Please design the upper shell of a toy's remote control, shaped like a flat stone for small hands: about 105 x 75 mm. Datum: centre of the seam with the lower shell; X right, Y forward, Z up, in mm.

Five keys move 1 mm down, at (-26, 5), (-5, 14), (14, 11), (29, -3) and (-1, -14). Their outlines come from the styling drawing. Each has a flange 0.9 wide and 0.95 thick that must stay inside, resting at Z 9.9. Below is a rubber pad, 1 thick with its base at Z 7.8, on a circuit board of 68 x 39 x 1.6 centred on (1, 0). The lower shell supports the board from beneath. Four thread-forming screws 2.6 x 8 come up through it, their heads seated 2.8 below the seam.

A 3 mm lamp shows at (1.5, -1). A 5 mm infrared emitter lies in the seam at the front, X 0, with the back of its flange at Y 32.7. It must survive drops and knocks on the emitter. 200,000 a year.

Keys, pad and board all hang from this shell, so it sets their positions. ABS takes drops, and an injection mould gives the stone's uneven rim and a grain of pits 0.25 mm deep at no cost per piece.

The wall is 1.7 mm and the top lies at Z 12.6. Its inner face, at 10.9, stops the key flanges with 0.05 mm to spare. The openings follow the keys with about 0.3 mm of gap, less than the flange, so no key can come out.

Two posts press the pad on the board at Z 8.8. From each a 2.4 mm pin runs on through pad and board, which keeps the contacts under their keys. Four screw bosses stand round the board, with spigots that centre the lower shell.

The front is flattened round the emitter, which lies in half a hole in the rim. A rib behind its flange takes a knock, so the emitter can't be pushed in.

The model, in build123d:

```python
"""Handset top."""

import functools
import math
from collections import namedtuple
from build123d import *

WALL = 1.7
SKIN_DRAFT = 3
DRAFT = 1
PIN_DRAFT = 0.6


def off_line(at, points):
    """How far a point lies from a line through these points."""
    gaps = []
    for (x0, y0), (x1, y1) in zip(points, points[1:] or points):
        t = min(max(((at[0] - x0) * (x1 - x0) + (at[1] - y0) * (y1 - y0)) / ((x1 - x0) ** 2 + (y1 - y0) ** 2 or 1), 0), 1)
        gaps.append(math.dist(at, (x0 + t * (x1 - x0), y0 + t * (y1 - y0))))
    return min(gaps)


def within(at, corners):
    """How far a point lies inside an outline; negative outside it."""
    closed, (x, y) = [*corners, corners[0]], at
    crossings = sum((y0 > y) != (y1 > y) and x < x0 + (y - y0) * (x1 - x0) / (y1 - y0) for (x0, y0), (x1, y1) in zip(closed, closed[1:]))
    return off_line(at, closed) * (1 if crossings % 2 else -1)


FAR = 70
Half = namedtuple("Half", "outer room beyond extras")  # a moulding: outside, hollow, all past the parting, and what stands across it


def polar(at, radius, degrees):
    return at[0] + radius * math.cos(math.radians(degrees)), at[1] + radius * math.sin(math.radians(degrees))


def heading(a, b):
    return math.degrees(math.atan2(b[1] - a[1], b[0] - a[0]))


def box_corners(x0, y0, x1, y1, radius=0):
    return [(x0, y0, radius), (x1, y0, radius), (x1, y1, radius), (x0, y1, radius)]


def grown(corners, by):
    """Corners (x, y) or (x, y, radius), counter-clockwise, with each side moved outward."""
    out = []
    for a, b, c in zip([corners[-1], *corners], corners, [*corners[1:], corners[0]]):
        p, q = ((Vector(*v[:2]) - Vector(*u[:2])).normalized() for u, v in ((a, b), (b, c)))
        shift = Vector(p.Y + q.Y, -p.X - q.X) * (by / (1 + p.dot(q)))
        radius = b[2] + by * math.copysign(1, p.cross(q).Z) if len(b) > 2 and b[2] else 0
        out.append((b[0] + shift.X, b[1] + shift.Y, radius))
    return out


def outline(corners, z=0.0):
    """The lines of a closed outline in their order, with arcs at the corners that have a radius."""
    turns = []
    for a, b, c in zip([corners[-1], *corners], corners, [*corners[1:], corners[0]]):
        at = Vector(b[0], b[1], z)
        p, q = ((Vector(v[0], v[1], z) - at).normalized() for v in (a, c))
        radius, half = b[2] if len(b) > 2 else 0, math.acos(p.dot(q)) / 2
        leg, rise = radius / math.tan(half), radius / math.sin(half) - radius
        turns.append((at + p * leg, at + (p + q).normalized() * rise, at + q * leg) if radius > 0 else (at,))
    edges = []
    for turn, following in zip(turns, [*turns[1:], turns[0]]):
        edges += [Edge.make_three_point_arc(*turn)] if len(turn) > 1 else []
        edges.append(Edge.make_line(turn[-1], following[0]))
    return edges


def slab(corners, z0, z1, draft=DRAFT, grow=0.0):
    """A prism with this outline at z0, which widens towards z1 by its draft (negative: narrows)."""
    near = outline(grown(corners, grow), z0)
    if not draft:
        return Solid.extrude(Face(Wire(near)), (0, 0, z1 - z0))
    far = outline(grown(corners, grow + abs(z1 - z0) * math.tan(math.radians(draft))), z1)
    faces = [Face(Wire(near)), Face(Wire(far))]
    for a, b in zip(near, far):
        if a.geom_type == GeomType.LINE:
            faces.append(Face(Wire.make_polygon([a @ 0, a @ 1, b @ 1, b @ 0])))
        else:
            axis = Axis(a.arc_center, (a % 0).cross(a % 0.5))
            faces.append(Face.revolve(Edge.make_line(a @ 0, b @ 0), math.degrees(a.length / a.radius), axis))
    return Solid(Shell(faces))


def turned(at, *profile):
    """A round feature along Z from its (diameter, z) corners."""
    face = Face(Wire.make_polygon([(d / 2, 0, z) for d, z in profile]))
    return Solid.revolve(face, 360, Axis.Z).moved(Pos(*at))


def wider(d, length, draft=PIN_DRAFT):
    return d + 2 * abs(length) * math.tan(math.radians(draft))


def peg(at, d, z0, z1, draft=PIN_DRAFT):
    """A pin or hole of diameter d at z0, which widens towards z1 by its draft (negative: narrows)."""
    return turned(at, (0, z0), (d, z0), (wider(d, z1 - z0, draft), z1), (0, z1))


def rib(a, b, z0=-3, thick=1.1, z1=FAR / 2 + 10):
    """A rib from a to b with its edge at z0, thickening towards the wall."""
    length = math.dist(a, b)
    return slab(box_corners(0, -thick / 2, length, thick / 2), z0, z1, PIN_DRAFT).moved(Pos(*a) * Rot(0, 0, heading(a, b)))


def below(z=0.0):
    return Solid.make_box(900, 900, 200, Plane((-450, -350, z - 200)))


PILOT_D = 2.1
BOSS_D = 5.2
SPIGOT = 1.2


def pilot_boss(at, z0, depth, top=FAR):
    return turned(at, (PILOT_D, z0), (BOSS_D, z0), (wider(BOSS_D, top - z0), top), (0, top), (0, z0 + depth), (wider(PILOT_D, depth, -PIN_DRAFT), z0 + depth))


def spigot(at, z=0.0):
    return turned(at, (PILOT_D + 0.3, z - SPIGOT), (BOSS_D - 0.6, z - SPIGOT), (BOSS_D - 0.04, z - SPIGOT + 0.3), (BOSS_D, z + 0.6), (PILOT_D, z + 0.6), (PILOT_D, z - SPIGOT + 0.3))


RIDGE_PIN_D = 2.4
LED_D = 3
BACKING_LONG = 6
BACKING_EDGE = 1.2


def upright_hole(at, d, y0, y1):
    """A round hole along Y in the parting, half of it in each shell."""
    return Solid.make_cylinder(d / 2, y1 - y0, Plane((at[0], at[1] + y0, 0), x_dir=(0, 0, -1), z_dir=(0, 1, 0)))


def backing(at, d):
    """A rib along Y, notched for a lamp that lies in the parting with its flange's back at this place: it can't be pushed in."""
    with BuildPart() as web:
        add(rib((0, -BACKING_LONG), (0, BACKING_LONG), BACKING_EDGE))
        add(slab(box_corners(-2, -0.1, 2, BACKING_LONG + 1), d / 2 + 0.6, 0, PIN_DRAFT), mode=Mode.SUBTRACT)
    return Pos(*at) * web.part


BOARD_THICK = 1.6
ROCK = [(0, 38), (-30, 34.5), (-45, 20), (-52, 8), (-52.5, -11), (-44, -25.5), (-33, -36.5), (-21, -36.5), (1, -30), (24, -37),
        (36, -31), (48, -17), (52.5, -3), (48.5, 16), (39, 29), (24, 34)]
ROCK_RIM = [(0, 0, 0), (0.4, 0.8, 0.35), (0.7, 2.2, 0.7), (0.9, 4.2, 0.9), (1, 6.6, 0.7)]  # share of the height, inset, roughness
ROCK_TOP = 12.6
ROCK_FACE = 36.3
ROCK_PITS, PIT_DEEP = 260, 0.25  # the stone's grain
HANDSET_SCREWS = [(-27, -25), (25, -25), (-25, 24), (27, 23)]
KEYS = {"forward": ((-26, 5), [(-7.5, 0.5), (-2, -6.5), (5.5, -11), (9.5, -9), (9.5, 0.5), (3, 9), (-5.5, 11.5), (-9, 8)]),
        "dance": ((-5, 14), [(-5, 8), (-8, -1), (-5, -7.5), (1.5, -12), (5.5, -9.5), (7, -2), (4.5, 8.5), (0.5, 13)]),
        "fight": ((14, 11), [(-0.5, 7.5), (-7, 0.5), (-8.5, -6.5), (-3.5, -10.5), (2.5, -9), (6, -2), (8, 7.5), (5, 11)]),
        "roar": ((29, -3), [(-2, 8), (-7.5, 4), (-6.5, -1), (-8, -7.5), (-5.5, -12), (1, -8.5), (8.5, 0.5), (10.5, 8), (6, 11.5)]),
        "stop": ((-1, -14), [(-10.5, 3.5), (-12, -2.5), (-9, -6.5), (0, -8), (8, -7), (13, -4), (12, 3.5), (9.5, 9), (0.5, 8), (-9, 8)])}
KEY_BOARD_LEVEL = 6.2
KEY_BOARD_PINS = [(-21, -13), (29, 13)]
PAD_LEVEL = KEY_BOARD_LEVEL + BOARD_THICK
PAD_THICK = 1
HANDSET_LAMP = (1.5, -1)
EMITTER, EMITTER_D = (0, 32.7), 5


def ring(points, z):
    return Wire([Edge.make_spline([(p[0], p[1], z) for p in points], periodic=True, parameters=list(range(len(points) + 1)))])


def rock(high, wall=0.0):
    """Half the handset's stone; with wall, the room inside it."""
    rings = []
    for level, (share, inset, rough) in enumerate(ROCK_RIM):
        corners = grown(ROCK, -inset - wall * (1 - share ** 3 / 2))
        points = [Vector(*a[:2]) * (1 - t) + Vector(*b[:2]) * t for a, b in zip(corners, [*corners[1:], corners[0]]) for t in (0.16, 0.5, 0.84)]
        points = [p - p.normalized() * (rough * (not wall) * math.sin(2.1 * k + 2.6 * level) * math.cos(0.7 * k)) for k, p in enumerate(points)]
        rings.append(ring([(p.X, p.Y) for p in points], share * (high - wall) if share else -0.9 if wall else -0.4))
    return Solid.make_loft(rings, ruled=True).cut(slab(box_corners(-30, ROCK_FACE - wall, 30, 45), -1, high, SKIN_DRAFT))


def pits():
    """Scattered over the stone's top, clear of its rim, keys and lamp."""
    keys = [[(at[0] + x, at[1] + y) for x, y in corners] for at, corners in KEYS.values()]
    places = [(k, polar((0, 0), 46 * math.sqrt((k + 0.5) / ROCK_PITS), 137.5 * k)) for k in range(ROCK_PITS)]
    return [peg(at, 1 + 0.4 * (k % 3), ROCK_TOP - PIT_DEEP, ROCK_TOP + 0.1, 50) for k, at in places
            if within(at, ROCK) > 9.5 and math.dist(at, HANDSET_LAMP) > 3.6 and all(within(at, corners) < -2.2 for corners in keys)]


def key_loft(name, *levels, ruled=True):
    """A key's outline through levels (z, offset, share of its size)."""
    return Solid.make_loft([ring([(x * share, y * share) for x, y, _ in grown(KEYS[name][1], by)], z) for z, by, share in levels], ruled)


def emitter_seat():
    return upright_hole(EMITTER, EMITTER_D + 0.06, 0, 7)


@functools.cache
def handset_top_half():
    roof = ROCK_TOP - WALL
    with BuildPart() as outer:
        add(rock(ROCK_TOP))
        add([Pos(*at) * key_loft(name, (roof - 0.5, 0.25, 1), (ROCK_TOP + 0.5, 0.3, 1)) for name, (at, _) in KEYS.items()], mode=Mode.SUBTRACT)
        add([peg(HANDSET_LAMP, LED_D + 0.2, roof - 0.5, ROCK_TOP + 0.5), *pits()], mode=Mode.SUBTRACT)
    with BuildPart() as room:
        add(rock(ROCK_TOP, WALL))
        add([*(pilot_boss(at, -2, 2 + roof) for at in HANDSET_SCREWS), *(peg(at, 4.2, PAD_LEVEL + PAD_THICK, ROCK_TOP) for at in KEY_BOARD_PINS)], mode=Mode.SUBTRACT)
        add(backing(EMITTER, EMITTER_D), mode=Mode.SUBTRACT)
        add(emitter_seat())
    pins = [peg(at, RIDGE_PIN_D, roof, KEY_BOARD_LEVEL - 0.8, -PIN_DRAFT) for at in KEY_BOARD_PINS]
    return Half(outer.part, room.part, below(), [*(spigot(at) for at in HANDSET_SCREWS), *pins])


half = handset_top_half()

with BuildPart() as piece:
    add(half.outer)
    add(half.room, mode=Mode.SUBTRACT)
    add(half.beyond, mode=Mode.SUBTRACT)
    if half.extras:
        add(half.extras)

result = piece.part
```
